A housing on the left flank of a delivery robot's cabin, over a small laser scanner and a lamp. Coordinates in mm: floor, robot's axis, rear +y, left -x.

- The skin behind it passes through (-193.6, -15, 826), nearly flat, and leans outward by 2.7° toward the top.
- Scanner: axis along x at y -15, z 814. Its window is 35 across, from x -215 to -232, and must look forward, down and back in an upright plane. A dark visor closes the view.
- Lamp: 40 long, at (-198, -15, 890), shining outward and up through an 80 × 16 lens glued from inside.
- Two M3 screws come from inside the cabin through seats at x -218.5: (y, z) = (-47, 860) and (17, 876).
- Nothing may reach beyond x -254, where doorways begin to matter.
- People brush past it. 2,000 a year.

Two things have to look out of one smooth cover: a scanner below and a lamp above. I mould the pod in ABS with a 3 mm wall.

The lower end is half round, 54 mm in radius about z 826, which clears the scanner, and flares to 66 mm where it meets the skin. It stands 49 mm proud, so it stays inside x -254. A slot from x -214 to -233 cuts right round the lower end up to z 836. The scanner's whole window lies within it and sees forward, down and back.

The top is cut off by a slanted face that looks outward and up, with the lens opening in it. The visor has 0.3 mm play at each side, the lens 0.25 mm all round.

Two bosses take M3 heat-set inserts, so no screw shows outside. The skin is thinned round their roots against sink marks. The back edge follows the cabin with a 0.3 mm gap.

The model, in build123d:

```python
"""Left pod."""

import functools
import math
from build123d import *

UP = (0, 0, 1)
RIGHT = (1, 0, 0)
BACK = (0, 1, 0)
FRONT = (0, -1, 0)
WALL = 3
DRAFT = 1
THIN = 1.9
MEDIUM = 3.04
THICK = 4.76
SLAB = 9.53
INSERT = (4, 6)
INSERT_BOSS = 7
BOSS_FLOOR = 2.2
STANDOFF = 15
PANE_PLAY = 0.25
CABIN_ROWS = [(320, 242, -242, 242, 2, 2), (360, 233, -233, 233, 2.05, 2.05), (400, 223, -223, 222, 2.35, 2.25), (450, 211, -210, 207, 3, 2.8),
              (500, 200, -197, 195, 3.9, 3.6), (570, 189, -183, 183, 5.8, 5), (640, 185, -175, 178, 7.6, 6), (715, 187, -171, 180, 8, 6),
              (790, 192, -169, 185, 8, 6), (880, 196, -166, 191, 8, 6), (980, 201, -163, 198, 8, 6)]
POD_AT, POD_LEAN = (193.6, -15, 826), 2.7  # the centre of the round end, on the skin
POD_R, POD_FLARE, POD_OUT = 54, 66, 49
POD_ROOF = ((243, -15, 866), (1, -0.22, 0.84))  # a point and the normal of the slanted face
POD_SLOT, POD_SLOT_Z, POD_SLOT_CORNER = (214, 233), 836, 6
POD_LENS, POD_LENS_Z = (80, 16), 892
POD_SEAT = 198
CHASSIS_Z = 38
CHASSIS_TOP = CHASSIS_Z + SLAB
SPRUNG_H = CHASSIS_TOP + 45
PILLAR_L = 120
SPACER_L = round(SPRUNG_H - CHASSIS_TOP)
TRAY_TOP = CHASSIS_TOP + PILLAR_L + THICK
DECK_TOP = TRAY_TOP + PILLAR_L + THIN
FLOOR_Z = DECK_TOP + SPACER_L
FLOOR_TOP = FLOOR_Z + MEDIUM
LEVELS = (FLOOR_TOP, FLOOR_TOP + 291)
WALL_X = 163
BACK_Y = 150
ROOF_Z = 902
LEDGE_Z = 940
CARRIER_Y = (-150, 143)


def pair(x, y, z):
    return [(x, y, z), (-x, y, z)]


def raised(points, level):
    return [(x, y, z + level) for x, y, z in points]


FRONT_SCREWS = [p for z in (70, 198) for p in pair(135, CARRIER_Y[0] + THIN, z)]
SKIN_SCREWS = [(WALL_X, y, z) for z in (470, 585, 850) for y in (-110, 110)]
POD_WELL = 18
POD_SCREWS = [(POD_SEAT + POD_WELL, -47, 860), (POD_SEAT + POD_WELL, 17, 876)]
HEAD_SCREWS = [*pair(125, -112, ROOF_Z - THIN), *pair(130, BACK_Y + 20, LEDGE_Z - THIN)]
STOOD_OFF = [*raised(FRONT_SCREWS[:2], LEVELS[0]), *SKIN_SCREWS[:2], *HEAD_SCREWS[:2]]  # here the skin is far, and a standoff keeps the boss short


def rod(at, way, d, length, draft=0, start=0):
    """A cylinder that begins `start` along `way` from `at`; with draft it widens along the way."""
    plane = Plane(Vector(at) + Vector(way) * start, z_dir=way)
    if draft:
        return Solid.make_cone(d / 2, d / 2 + length * math.tan(math.radians(draft)), length, plane)
    return Solid.make_cylinder(d / 2, length, plane)


def facing(at, way):
    """The plane at `at` that looks along `way`; its x is level."""
    return Plane(at, BACK if abs(way[0]) == 1 else RIGHT, way)


def prism(plane, points, start, end, draft=0):
    with BuildPart() as body:
        with BuildSketch(plane.offset(start)):
            Polygon(*points, align=None)
        extrude(amount=end - start, dir=plane.z_dir, taper=draft)
    return body.part


def to_wall(at, way, start, form):
    """How far the inside of a shell lies beyond `start`."""
    return min(d for hit, _ in form(WALL).find_intersection_points(Axis(at, way)) if (d := (hit - Vector(at)).dot(Vector(way))) > start) - start


def tubes(seats, way, form, outside, bore, tip=0):
    """Thin-walled tubes from a show skin to seats (point, start). The skin is thinned in and round each, so that its root leaves no sink mark."""
    reliefs, walls = [], []
    for p, start in seats:
        long, lean = to_wall(p, way, start, form) + 12, math.tan(math.radians(0.55))
        straight = 0 if tip else INSERT[1] + 0.5
        mouth = [(bore / 2 + 0.7, 0), (outside / 2, tip)] if tip else [(outside / 2, 0)]
        section = [(bore / 2, 0), *mouth, (outside / 2 + (long - tip) * lean, long), (bore / 2 - (long - straight) * lean, long)] + [(bore / 2, straight)] * (not tip)
        walls.append(facing(p, way).offset(start) * turned(section) & form(WALL / 2))
        reliefs.append(rod(p, way, outside + 5, long, -DRAFT, start) & form(BOSS_FLOOR))
    add(reliefs, mode=Mode.SUBTRACT)
    add(walls)


def boss_start(screw, grip):
    return grip + STANDOFF * (screw in STOOD_OFF)


def insert_bosses(points, way, grip, form):
    tubes([(p, boss_start(p, grip)) for p in points], way, form, INSERT_BOSS, INSERT[0])


def squircle(z, half, front, back, full_front, full_back, inset):
    """The cabin's outline at one height, `inset` inside the skin."""
    middle, depth, points = (front + back) / 2, (back - front) / 2, []
    for k in range(56):
        u, v = -math.sin(k * math.tau / 56), math.cos(k * math.tau / 56)
        n = full_back if v > 0 else full_front
        r = (abs(u) ** n + abs(v) ** n) ** (-1 / n)
        normal = Vector(math.copysign(abs(u) ** (n - 1), u) / half, math.copysign(abs(v) ** (n - 1), v) / depth).normalized()
        points.append(Vector(half * r * u, middle + depth * r * v, z) - normal * inset)
    step = Vector(points[1].X, 0, 0)
    return Wire([Edge.make_spline([*points, points[0]], [step, step], parameters=list(range(57)), scale=False)])


@functools.cache
def cabin(inset):
    return Solid.make_loft([squircle(*row, inset) for row in CABIN_ROWS])


@functools.cache
def pod_body(inset):
    with BuildSketch() as profile:  # x from the round end's axis, y out from the skin
        Polygon((0, -14), (90, -14), (90, 1.4 - inset), (POD_R - inset, 1.4 - inset), (POD_R - 3.5 - inset, POD_OUT - inset), (0, POD_OUT - inset), align=None)
        fillet(profile.vertices().sort_by_distance((POD_R, 0, 0))[0], 12 + inset)
        fillet(profile.vertices().sort_by_distance((POD_R, POD_OUT, 0))[0], 6 - inset)
        Rectangle(2 * (POD_FLARE + inset), 200, mode=Mode.INTERSECT)
    plane = Plane(POD_AT, FRONT, UP).rotated((0, POD_LEAN, 0))
    half = plane * profile.sketch.face()
    with BuildPart() as body:
        revolve(half, Axis(POD_AT, plane.y_dir), 180)
        extrude([half, half.mirror(Plane(POD_AT, z_dir=BACK))], 140, dir=plane.z_dir)
        split(bisect_by=Plane(POD_ROOF[0], z_dir=POD_ROOF[1]).offset(-inset), keep=Keep.BOTTOM)
        roof = body.faces().filter_by(Plane(POD_ROOF[0], z_dir=POD_ROOF[1]))
        fillet([edge for edge in roof.edges() if edge.center().X > POD_SEAT - 1], 5 - inset)
    return body.part


def pod_slot(grow=0):
    near, far = POD_SLOT[0] - grow, POD_SLOT[1] + grow
    with BuildPart() as slot:
        with BuildSketch(Plane.XZ.offset(-POD_AT[1])) as outline:
            Polygon((near, POD_SLOT_Z), (near - 2, POD_SLOT_Z - 120), (far + 2, POD_SLOT_Z - 120), (far, POD_SLOT_Z), align=None)
            fillet(outline.vertices().group_by(Axis.Y)[-1], POD_SLOT_CORNER)
        extrude(amount=60, both=True)
    return slot.part


def pod_lens_zone(grow):
    half, rise = POD_LENS[0] / 2 + grow, -POD_ROOF[1][1] / POD_ROOF[1][2]
    return prism(Plane.YZ, [(POD_AT[1] + i * half, POD_LENS_Z + i * half * rise + k * (POD_LENS[1] / 2 + grow)) for i, k in ((-1, -1), (1, -1), (1, 1), (-1, 1))], 200, 250, DRAFT)


@functools.cache
def make_right_pod():
    with BuildPart() as pod:
        add(pod_body(0) - pod_body(WALL))
        add(cabin(-0.3), mode=Mode.SUBTRACT)
        add([pod_slot(PANE_PLAY), pod_lens_zone(PANE_PLAY)], mode=Mode.SUBTRACT)
        insert_bosses(POD_SCREWS, RIGHT, 2.5, pod_body)
    return pod.part


def turned(points):
    with BuildPart() as body:
        with BuildSketch(Plane.XZ):
            Polygon(*points, align=None)
        revolve(axis=Axis.Z)
    return body.part


piece = make_right_pod()

with BuildPart() as other:
    add(piece.mirror(Plane.YZ))

result = other.part
```
